Please design the cross member that carries one side of a substation's transformer and oil pan. We need 400 a year.

It spans between two side rails, channels that open toward each other. Their webs are 2,388 mm apart inside, and the clear height between their flanges is 108 mm. Its top must touch the underside of the upper flanges.

Take the pan's side as datum. The pan is 2,100 mm long and 108 mm deep, and is welded along this member's upright face. Two transformer rails rest on top, 330 mm either side of mid-span, and reach 21 mm in from the datum. A floor sheet comes from the other side and stops 23 mm from the datum, so it needs support beyond that.

The worst case is craning at 2 g: 7.4 kN down at each rail. The member is outdoors, under cover.

The member is a beam 2,388 mm long with two loads, each 864 mm from its support. The moment is 7,400 x 864 = 6.4 kNm.

The rails leave 108 mm of height, so I take rolled channel 100 x 50 x 6, stood upright. Its section modulus is 33,400 mm³, which gives 191 MPa. S235 holds that, with about a fifth in hand at 2 g, and welds without trouble.

The web faces the pan and gives it a flat face to weld to. The transformer rails then land within 21 mm of the web, which keeps the twist small. The upper flange is 50 mm wide, so 27 mm remain for the floor sheet.

The piece is sawn square to length and has no holes, so the same part serves both sides of the pan when turned round.

CAD program (CadQuery, mm):

```python
"""Pan bearer. The pan's side, the brief's datum, is at x = -25; the top is at z = 0 and mid-span at y = 0."""

import cadquery as cq

DEPTH = 2400
BASE_WALL = 6
BEARER_H, BEARER_FLANGE = 100, 50


def channel(height, flange, wall):
    """A rolled channel with its back on the second axis."""
    h = height / 2
    return [(0, -h), (flange, -h), (flange, wall - h), (wall, wall - h), (wall, h - wall), (flange, h - wall), (flange, h), (0, h)]


result = (
    cq.Workplane("XZ", origin=(-BEARER_FLANGE / 2, 0, -BEARER_H / 2))
    .polyline(channel(BEARER_H, BEARER_FLANGE, BASE_WALL))
    .close()
    .extrude(DEPTH / 2 - BASE_WALL, both=True)
)
```
